This sliding support carries one height-adjustable V-plate of a commutator gauge. Datum: x from the carriage's middle toward the armature, y rearward from the rail's middle, z from the base.

- Rail: body 42 wide up to z 24; prism above, 34 wide at its foot, 60° flanks, top z 41. Scale on the front at y -21.5, ticks z 14 to 21.
- Clamp lever: M8 stud 35 long at x 0, y 0, into a shoe at z 21 to 32.
- V-plate: T-tongue at x 8, entering at y 67; neck 7.8 x 4.1, head 13.9, depth 12.8; travel ±10.
- Tongue lock: M6 at y 58.5, z 82, from the outer side.
- Jack screw: M4 at x 8, y 48; head seat z 111.5, journal 5 x 8, retaining groove z 107.5. Its 7.4 mm nut reaches y 44.2 at z 88 ±10.
- Load: 30 N down at y 80; clamping about 3 kN.
- 60 a year.

The carriage must return to the same seat each time it is clamped, so it touches the rail on the two flanks only. It stays 1 mm above the rail's body and 1.2 mm above the prism. I mill it from C45, 40 mm wide, and nickel it against rust.

The lever's seat follows from its stud: 21 + 35 = 56 mm, which uses the shoe's full thread. The work's 30 N at 80 mm tips with 2.4 N m; 3 kN over the prism's 17 mm half-width holds 51 N m.

Behind the lever an upright rises to z 115. Its back has a T-slot 14 wide with an 8 mm neck, and a deeper 8 mm slot lets the jack nut travel. The jack hangs in a 5.2 mm bore under a counterbore, with an M3 thread from behind for its retaining screw. The lock's M6 hole is opened to 6.6 for its first 8 mm. In front, a lip reaches down over the scale, and its side edge gives the reading.

The part in OpenSCAD (millimetres):

```openscad
// Left carriage. Rides on the prism's flanks; a T-slot in the upright's back guides the V-plate, which hangs on a jack screw in its top.

$fn = 96;
eps = 0.01;

LEFT = -1;
EDGE = 1;
DRILL_POINT = 140;
RAIL_W = 42;
RAIL_H = 24;
PRISM_W = 34;
PRISM_TOP = 41;
PRISM_ANGLE = 60;
STUD_SLOT_W = 8.4;
CARRIAGE_W = 40;
CARRIAGE_FRONT = -29;
CARRIAGE_BACK = 67;
CARRIAGE_TOP = 115;
TOE_TOP = 56;
TOE_BEVEL = [8, 11];
LIP_Z = 15;
HEEL_Z = 52;
UPRIGHT_FOOT_Y = 30;
UPRIGHT_TOP_Y = 36;
GUIDE_X = 12;
GUIDE_W = 14;
GUIDE_NECK = 8;
GUIDE_LIP = 4;
GUIDE_DEPTH = 13;
V_LOCK_Y = 58.5;
V_LOCK_Z = 82;
V_TRAVEL = 10;
V_LOCK_SINK = 8;
JACK_Y = 48;
JACK_SINK = 3.5;
JACK_JOURNAL_L = 8;
JACK_BORE = 5.2;
JACK_ROOM_DEPTH = 24;
JACK_NUT_Z = 88;
JACK_Z = CARRIAGE_TOP - JACK_SINK;
UPRIGHT_FILLET = 4.5;
UPRIGHT_TOP_FILLET = 3;
SEAT_TOP = PRISM_TOP + 1.2;
TOE_Z = RAIL_H + 1;
LIP_Y = -RAIL_W / 2 - 1.5;
CLEAR_M6 = 6.6;
COUNTERBORE_M4 = 8;
ARC_STEPS = 24;

side = LEFT;
guide_x = side * (GUIDE_X - CARRIAGE_W / 2);

// Side view, counterclockwise: y, z, corner radius (negative in an inner corner)
PROFILE = [
    [CARRIAGE_FRONT, LIP_Z, 0],
    [LIP_Y, LIP_Z, 0],
    [LIP_Y, TOE_Z, 0],
    [-LIP_Y, TOE_Z, 0],
    [CARRIAGE_BACK, HEEL_Z, 0],
    [CARRIAGE_BACK, CARRIAGE_TOP, 0],
    [UPRIGHT_TOP_Y, CARRIAGE_TOP, UPRIGHT_TOP_FILLET],
    [UPRIGHT_FOOT_Y, TOE_TOP, -UPRIGHT_FILLET],
    [CARRIAGE_FRONT + TOE_BEVEL[0], TOE_TOP, 0],
    [CARRIAGE_FRONT, TOE_TOP - TOE_BEVEL[1], 0]
];

// The inward normal of the edge from a to b.
function inward(a, b) =
    let (d = [b[0] - a[0], b[1] - a[1]])
    [-d[1], d[0]] / norm(d);

// The points of one corner, moved inward by inset.
function corner(a, p, b, inset) =
    let (
        n1 = inward(a, p),
        n2 = inward(p, b),
        mitre = (n1 + n2) / (1 + n1 * n2),
        r = p[2],
        tip = [p[0], p[1]],
        start = atan2(n1[1], n1[0]),
        turn = atan2(n1[0] * n2[1] - n1[1] * n2[0], n1 * n2)
    )
    r == 0
        ? [tip + inset * mitre]
        : [for (k = [0 : ARC_STEPS])
              let (t = start + turn * k / ARC_STEPS)
              tip + r * mitre - (r - inset) * [cos(t), sin(t)]];

function outline(corners, inset) =
    let (n = len(corners))
    [for (i = [0 : n - 1])
        each corner(corners[(i + n - 1) % n], corners[i], corners[(i + 1) % n], inset)];

// The side view across the width, with chamfered rims.
module body() {
    full = outline(PROFILE, 0);
    small = outline(PROFILE, EDGE);
    n = len(full);
    w = CARRIAGE_W / 2;
    polyhedron(
        points = [
            for (p = small) [-w, p[0], p[1]],
            for (p = full) [-w + EDGE, p[0], p[1]],
            for (p = full) [w - EDGE, p[0], p[1]],
            for (p = small) [w, p[0], p[1]]
        ],
        faces = [
            [for (i = [0 : n - 1]) i],
            [for (i = [n - 1 : -1 : 0]) 3 * n + i],
            for (j = [0 : 2], i = [0 : n - 1])
                let (a = j * n + i, b = j * n + (i + 1) % n)
                each [[a, a + n, b + n], [a, b + n, b]]
        ],
        convexity = 6
    );
}

// The half width of the prism at a height.
function flank(z) = PRISM_W / 2 - (z - RAIL_H) / tan(PRISM_ANGLE);

module prism_seat() {
    rotate([90, 0, 90])
        linear_extrude(CARRIAGE_W + 2 * eps, center = true)
            polygon([
                [-flank(RAIL_H), RAIL_H],
                [flank(RAIL_H), RAIL_H],
                [flank(SEAT_TOP), SEAT_TOP],
                [-flank(SEAT_TOP), SEAT_TOP]
            ]);
}

module guide() {
    translate([guide_x, CARRIAGE_BACK, TOE_Z])
        linear_extrude(CARRIAGE_TOP - TOE_Z + eps)
            polygon([
                [GUIDE_NECK / 2, eps],
                [-GUIDE_NECK / 2, eps],
                [-GUIDE_NECK / 2, -GUIDE_LIP],
                [-GUIDE_W / 2, -GUIDE_LIP],
                [-GUIDE_W / 2, -GUIDE_DEPTH],
                [GUIDE_W / 2, -GUIDE_DEPTH],
                [GUIDE_W / 2, -GUIDE_LIP],
                [GUIDE_NECK / 2, -GUIDE_LIP]
            ]);
}

module jack_room() {
    hull()
        for (z = [TOE_Z, JACK_NUT_Z + V_TRAVEL])
            translate([guide_x, CARRIAGE_BACK + eps, z])
                rotate([90, 0, 0])
                    cylinder(d = GUIDE_NECK, h = JACK_ROOM_DEPTH + eps);
}

module jack_holes() {
    translate([guide_x, JACK_Y, JACK_Z])
        cylinder(d = COUNTERBORE_M4, h = JACK_SINK + eps);
    translate([guide_x, JACK_Y, JACK_NUT_Z])
        cylinder(d = JACK_BORE, h = JACK_Z - JACK_NUT_Z + eps);
    translate([guide_x, JACK_Y, JACK_Z - JACK_JOURNAL_L / 2])
        rotate([-90, 0, 0])
            cylinder(d = 3, h = GUIDE_DEPTH);
}

// The clearance hole ends in the drill's point.
module lock_hole() {
    translate([side * CARRIAGE_W / 2, V_LOCK_Y, V_LOCK_Z])
        rotate([0, -side * 90, 0]) {
            translate([0, 0, -eps])
                cylinder(d = 6, h = CARRIAGE_W - GUIDE_X + eps);
            rotate_extrude()
                polygon([
                    [0, -eps],
                    [CLEAR_M6 / 2, -eps],
                    [CLEAR_M6 / 2, V_LOCK_SINK],
                    [0, V_LOCK_SINK + CLEAR_M6 / 2 / tan(DRILL_POINT / 2)]
                ]);
        }
}

difference() {
    body();
    prism_seat();
    translate([0, 0, PRISM_TOP])
        cylinder(d = STUD_SLOT_W, h = TOE_TOP - PRISM_TOP + eps);
    guide();
    jack_room();
    jack_holes();
    lock_hole();
}
```
